Please design the rear corner post of a switchgear cabinet's frame. For the right corner, measure in from the frame's side face, forward from its rear face and up from the floor. The left corner is the mirror image.

- Rails 50 mm deep meet the post 30 mm in, at heights 130 to 170 and 2435 to 2475 mm.
- Five depth members bolt to a face 50 mm forward: pairs of M6, 20 mm apart, 17 mm in, centred at 155, 480, 1302.5, 2125 and 2450 mm.
- Side sheet: six M6, 25 mm forward, 430 mm apart, centred on 1302.5 mm.
- Back sheets: M6, 17 mm in, at 205, 545, 885, 1225, 1380, 1720, 2060 and 2400 mm.
- Next cabinet: M6 bolts pass through the side face, 25 mm forward, at 312.5, 972.5, 1632.5 and 2292.5 mm.

Sheets must come off from outside. The cabinet weighs up to 350 kg and is lifted by its top rails. Indoors; 800 a year.

Three neighbours each need a flat face: the side sheet, the back sheets and the depth members. A channel gives all three. Its 50 mm web faces the side, and its two 30 mm flanges face back and forward. The open side looks into the cabinet, so the nuts of the row bolts can be reached.

Every row of holes is symmetrical about 1302.5 mm, the middle of the 2345 mm post. Turned end for end, the same part therefore fits the left corner, and one part covers all 800 a year.

It is punched from 2.5 mm DC01 and bent. The 24 M6 threads are drawn collars: sheet and collar give 4.5 mm of thread, so no loose nut is needed behind a sheet. The four row bolts get plain 6.6 mm holes.

Weight does not set the section: 350 × 9.81 / 4 = 860 N on about 238 mm² beside a hole is 3.6 MPa. The post is welded to its rails, then powder coated.

The part in build123d (millimetres):

```python
"""Rear post, as in the right corner. x runs to the right from the cabinet's middle, y back from the face of the doors, z up from the floor.
The frame's side face is at x = 295, its rear face at y = 545."""

from build123d import *

BODY_H = 2350
PLINTH_H = 130
TOP = PLINTH_H + BODY_H
FRAME_T = 2.5
CLEAR = {3: 3.4, 4: 4.5, 5: 5.5, 6: 6.6, 8: 9, 10: 11, 12: 13.5}  # clearance holes, ISO 273
COLLAR_H = {4: 1.5, 5: 1.5, 6: 2}  # drawn collars give sheet four threads and more
FRAME_X = 295  # sheets and screw heads stay within the width
FRAME_BACK = 545
FRAME_TOP = TOP - 5
FRAME_Z = (PLINTH_H + FRAME_TOP) / 2
POST_W, POST_D = 30, 50
INNER_BACK = FRAME_BACK - POST_D
MEMBER_ZS = (155, 480, FRAME_Z, 2125, 2450)
MEMBER_BOLT_X = 278
MEMBER_BOLTS = (-10, 10)
SIDE_SCREW_ZS = [FRAME_Z + 430 * (k - 2.5) for k in range(6)]
LINE_UP_ZS = [FRAME_Z + 660 * (k - 1.5) for k in range(4)]  # in a row the side sheets come off, and the posts are bolted together over 10 mm spacers
BACK_H = 1170  # each of the two back sheets
BACK_ZS = (PLINTH_H + BACK_H / 2, FRAME_TOP - BACK_H / 2)
BACK_SCREWS = [(x, y) for x in (-278, 278) for y in (-510, -170, 170, 510)]
UP = (Align.CENTER, Align.CENTER, Align.MIN)
CUT = Mode.SUBTRACT
FRONT = (0, -1, 0)
BACK = (0, 1, 0)


def holes(d, points, axis="z", reach=4):
    """Holes along an axis, which reach so far to each side of their points."""
    with Locations(*points):
        Cylinder(d / 2, 2 * reach, rotation={"x": (0, 90, 0), "y": (90, 0, 0), "z": (0, 0, 0)}[axis], mode=CUT)


def aimed(point, way):
    return Plane(origin=point, z_dir=way).location


def collars(d, t, points, way):
    """Drawn and tapped collars in a sheet t thick. The screws enter at the points and run this way."""
    with Locations(*[aimed(point, way) for point in points]):
        Cylinder((d + t) / 2, t + COLLAR_H[d], align=UP)
        Cylinder(d / 2, t + COLLAR_H[d], align=UP, mode=CUT)


def prism(sketch, z0, z1, mode=Mode.ADD, draft=0):
    """A sketch extruded from z0 to z1; with draft it narrows on the way."""
    extrude(Pos(0, 0, z0) * sketch, amount=z1 - z0, taper=draft, mode=mode)


def folded(line, t, r=None):
    """The section of a strip t thick, folded along its middle line with inside radius r (one thickness if left out)."""
    r, points = r or t, [Vector(*p) for p in line]
    ways = [(b - a).normalized() for a, b in zip(points, points[1:])]
    normals = [Vector(-w.Y, w.X) for w in ways]
    mitres = [normals[0], *((a + b) / (1 + a.dot(b)) for a, b in zip(normals, normals[1:])), normals[-1]]
    left, right = ([p + m * side * t / 2 for p, m in zip(points, mitres)] for side in (1, -1))
    with BuildSketch() as section:
        Polygon(*right, *left[::-1], align=None)
        for k in range(1, len(points) - 1):
            inner, outer = (left, right) if ways[k - 1].cross(ways[k]).Z > 0 else (right, left)
            fillet(section.vertices().sort_by_distance(inner[k])[0], r)
            fillet(section.vertices().sort_by_distance(outer[k])[0], r + t)
    return section.sketch


def upright(web_x, side, front, z0=PLINTH_H, z1=FRAME_TOP):
    """A post's channel; its flanges point away from that side."""
    m = FRAME_T / 2
    web, toe = web_x - side * m, web_x - side * POST_W
    prism(folded([(toe, front + m), (web, front + m), (web, front + POST_D - m), (toe, front + POST_D - m)], FRAME_T), z0, z1)


def corner_post(side, front, inner_y):
    upright(side * FRAME_X, side, front)
    collars(6, FRAME_T, [(side * FRAME_X, front + POST_D / 2, z) for z in SIDE_SCREW_ZS], (-side, 0, 0))
    collars(6, FRAME_T, [(side * MEMBER_BOLT_X, inner_y, z + dz) for z in MEMBER_ZS for dz in MEMBER_BOLTS], FRONT if inner_y > front else BACK)


def line_up_bolts(side, front):
    return [(side * FRAME_X, front + POST_D / 2, z) for z in LINE_UP_ZS]


with BuildPart() as post:
    corner_post(1, INNER_BACK, INNER_BACK)
    holes(CLEAR[6], line_up_bolts(1, INNER_BACK), "x")
    collars(6, FRAME_T, [(x, FRAME_BACK, z + dz) for z in BACK_ZS for x, dz in BACK_SCREWS if x > 0], FRONT)

result = post.part
```
